All cables of a robot arm enter through one box behind its base. The box also houses a signal board and must be an earthed screen round it.

Datum: middle of the underside; x toward the robot, y left, z up, mm.
- Base: four M8 at (±25, ±40).
- Board 170 x 120, long side along y, centred at y -134, on six M3 standoffs 10 high that earth it.
- Left end: power socket at x -12, z 108, upright, opening 36 x 112, M4 on 130 x 32; data socket at x 42, z 50, body 23, M4 on 28 x 28.
- Front: M50 cable gland at z 65.
- Back: two M16 x 1.5 fittings at z 65, y -14 and 16.
- An M6 earth terminal inside; a removable, sealed lid.
- The robot's drum stands 110 in front of the datum.
- Dusty hall; 1,000 a year.

The box needs conductive walls, threads in two of them and in the rim, and bosses inside. One aluminium sand casting in A356 gives all of them, where folded sheet would need added nuts and sealed corners.

It is a tub, 164 x 460 mm at the floor and 195 high, with 6 mm walls. All sides open upward by 1.5°, so pattern and core draw cleanly. Its front stays over 20 mm from the drum.

The gland's and power socket's windows are cored. The small sockets are drilled and tapped straight into the wall.

Six low bosses carry the board's standoffs and so earth it. A taller one takes the M6 earth screw. Eight pillars in the rim take M5 lid screws, and the rim is faced flat for a gasket.

The bosses are thicker than the walls feeding them, so small voids are possible. They carry next to no load there.

CAD program (build123d, mm):

```python
"""Connector box."""

import math
from typing import NamedTuple
from build123d import *

DRAFT = 1.5
BOX_Z = 45
BOX_L = 164
BOX_W = 460
BOX_H = 195
BOX_WALL = 6
BOARD_L = 170
BOARD_W = 120
BOARD_Y = -134
STANDOFF_H = 10
BOARD_HOLES = [(x * (BOARD_L / 2 - 5), y * (BOARD_W / 2 - 5)) for x in (-1, 0, 1) for y in (-1, 1)]
GLAND_Z = 110


def at(origin, z, x=None):
    """A frame at origin whose z points as given."""
    return Plane(origin, x_dir=x or ((0, 0, 1) if z[0] else (1, 0, 0)), z_dir=z).location


def up(z):
    return Pos(0, 0, z)


def corners(x, y):
    return [(-x, -y), (x, -y), (x, y), (-x, y)]


FORE = (1, 0, 0)
AFT = (-1, 0, 0)
LEFT = (0, 1, 0)
TOP = (0, 0, 1)
HERE = Location()
PITCH = {3: 0.5, 4: 0.7, 5: 0.8, 6: 1, 8: 1.25, 10: 1.5, 12: 1.75, 16: 2, 20: 2.5, 50: 1.5}
CLEAR = {3: 3.4, 4: 4.5, 5: 5.5, 6: 6.6, 8: 9, 10: 11, 12: 13.5, 16: 17.5, 20: 22}
LEAD = 0.5  # lead-in chamfer of seats and shaft ends


class Cut(NamedTuple):
    """A milled face, pocket or bore, d wide and length longer along x, that rises high above its floor."""

    name: str
    floor: Location
    d: float
    high: float
    length: float = 0
    core: float = 0  # what is open already
    fit: bool = False  # H7, with a lead-in
    sunk: bool = False  # deep in a recess
    beside: float = 0  # height of what stands close to it


class Holes(NamedTuple):
    """Like holes that go into a face. kind: "plain" and "tapped through" come out; "drilled", "tapped" and "reamed" are blind."""

    name: str
    face: Location
    spots: list
    d: float
    depth: float
    kind: str = "plain"
    seat: tuple = ()  # counterbore or spot face above the face: diameter, height
    fine: float = 0  # pitch, if it is not the coarse one
    point: float = 0.18  # of a 140 degree drill, in diameters

    @property
    def pitch(self):
        return self.fine or PITCH[self.d]

    @property
    def blind(self):
        return self.kind in ("drilled", "tapped", "reamed")

    @property
    def places(self):
        return [self.face * Pos(*spot) for spot in self.spots]

    @property
    def pilot(self):
        """Diameter and full depth of the drilled hole."""
        if self.kind == "reamed":
            return self.d - 0.2, self.depth + 0.55
        if self.kind in ("plain", "drilled"):
            return self.d, self.depth
        return round(self.d - self.pitch + 0.01, 1), self.depth + 2.5 * self.pitch * self.blind


BOX_BOLTS = corners(25, 40)
BOX_END = Pos(0, BOX_W / 2) * Rot(-DRAFT, 0, 0)
POWER_SOCKET, DATA_SOCKET = (BOX_END * at((x, 0, z), LEFT, TOP) for x, z in ((-12, 108), (42, 50)))
POWER_BOLTS, DATA_BOLTS = corners(65, 16), corners(14, 14)
BOARD = Pos(0, BOARD_Y, BOX_WALL + 6 + STANDOFF_H) * Rot(0, 0, 90)
LID_BOLTS = [(x * (BOX_L / 2 - 6), y * (BOX_W / 2 - 10)) for x in (-1, 1) for y in (-1, -1 / 3, 1 / 3, 1)]
BOX_SCREWS = Holes("base", up(BOX_WALL), BOX_BOLTS, CLEAR[8], BOX_WALL)
GLAND = Pos(BOX_L / 2, 0) * Rot(0, DRAFT, 0) * at((0, 0, GLAND_Z - BOX_Z), FORE)
BOX_EARTH = Pos(-50, 60, BOX_WALL + 14)
BOX_BACK = Pos(-BOX_L / 2, 0) * Rot(0, -DRAFT, 0)
AIR_INLET, TOOL_SOCKET = (BOX_BACK * at((0, y, GLAND_Z - BOX_Z), AFT) for y in (-14, 16))
BOX_CUTS = [Cut("rim", up(BOX_H) * Rot(0, 0, 90), BOX_L + 20, 4, BOX_W - 30)]
BOX_HOLES = [
    BOX_SCREWS,
    Holes("lid", up(BOX_H), LID_BOLTS, 5, 12, "tapped"),
    Holes("board", BOARD * up(-STANDOFF_H), BOARD_HOLES, 3, 7, "tapped"),
    Holes("earth screw", BOX_EARTH, [(0, 0)], 6, 12, "tapped"),
    Holes("motor socket", POWER_SOCKET, POWER_BOLTS, 4, BOX_WALL + 1, "tapped through"),
    Holes("data socket's shell", DATA_SOCKET, [(0, 0)], 24, BOX_WALL + 1),
    Holes("data socket", DATA_SOCKET, DATA_BOLTS, 4, BOX_WALL + 1, "tapped through"),
    *[Holes("air inlet and tool socket", place, [(0, 0)], 16, BOX_WALL + 1, "tapped through", fine=1.5) for place in (AIR_INLET, TOOL_SOCKET)],
]


def turn(points, place=HERE, mode=Mode.ADD):
    """Revolves a closed outline of points (radius, z) about the place's z."""
    with BuildSketch(Plane(place * Plane.XZ.location)) as half:
        with BuildLine():
            Polyline(*points, close=True)
        make_face()
    revolve(half.sketch, Axis(place), mode=mode)


def oval(place, d, length=0):
    """A sketch of a circle, or of a slot that is length longer."""
    with BuildSketch(Plane(place)) as outline:
        if length:
            SlotCenterToCenter(length, d)
        else:
            Circle(d / 2)
    return outline.sketch


def machine(cuts=(), holes=()):
    """Takes the milled faces, bores and holes out of the part."""
    for cut in cuts:
        r = cut.d / 2
        if cut.fit:
            turn([(0, 0), (r, 0), (r, cut.high - LEAD), (r + LEAD + 1, cut.high + 1), (0, cut.high + 1)], cut.floor, Mode.SUBTRACT)
        else:
            extrude(oval(cut.floor, cut.d, cut.length), cut.high, mode=Mode.SUBTRACT)
    drills = []
    for group in holes:
        (d, deep), r = group.pilot, group.d / 2
        mouth = [(0, group.seat[1] + 0.5), (group.seat[0] / 2, group.seat[1] + 0.5), (group.seat[0] / 2, 0), (r, 0)] if group.seat else [(0, 0.5), (r, 0.5)]
        if group.blind:
            end = [(r, -group.depth), (d / 2, -group.depth)] * (d < group.d) + [(d / 2, -deep), (0, -deep - group.point * d)]
        else:
            end = [(r, -deep - 0.5), (0, -deep - 0.5)]
        with BuildPart(mode=Mode.PRIVATE) as drill:
            turn(mouth + end)
        drills += [place * drill.part for place in group.places]
    if drills:
        add(drills, mode=Mode.SUBTRACT)


def tub(wall, top, corner):
    spread = 2 * math.tan(math.radians(DRAFT))
    with BuildPart() as solid:
        for z in (wall, top):
            with BuildSketch(Plane.XY.offset(z)):
                RectangleRounded(BOX_L - 2 * wall + z * spread, BOX_W - 2 * wall + z * spread, corner)
        loft()
        fillet(solid.edges().group_by(Axis.Z)[0], 4)
    return solid.part


def box_outside():
    return tub(0, BOX_H + 3, 14)


def box_core():
    with BuildPart() as core:
        add(tub(BOX_WALL, BOX_H + 40, 10))
        with Locations(*[(x, y, BOX_H + 3) for x, y in LID_BOLTS]):
            Cone(7, 8, 26, align=(Align.CENTER, Align.CENTER, Align.MAX), mode=Mode.SUBTRACT)
        with Locations(*[BOARD * Pos(x, y, -STANDOFF_H) for x, y in BOARD_HOLES]):
            Cone(6, 5, 8, align=(Align.CENTER, Align.CENTER, Align.MAX), mode=Mode.SUBTRACT)
        with Locations(BOX_EARTH):
            Cone(9, 8, 16, align=(Align.CENTER, Align.CENTER, Align.MAX), mode=Mode.SUBTRACT)
        # The windows of hose gland and motor socket
        extrude(oval(GLAND * up(-10), 52), 50)
        extrude(oval(POWER_SOCKET * up(-10), 36, 76), 45)
    return core.part


with BuildPart() as box:
    add(box_outside())
    add(box_core(), mode=Mode.SUBTRACT)
    machine(BOX_CUTS, BOX_HOLES)

result = box.part
```
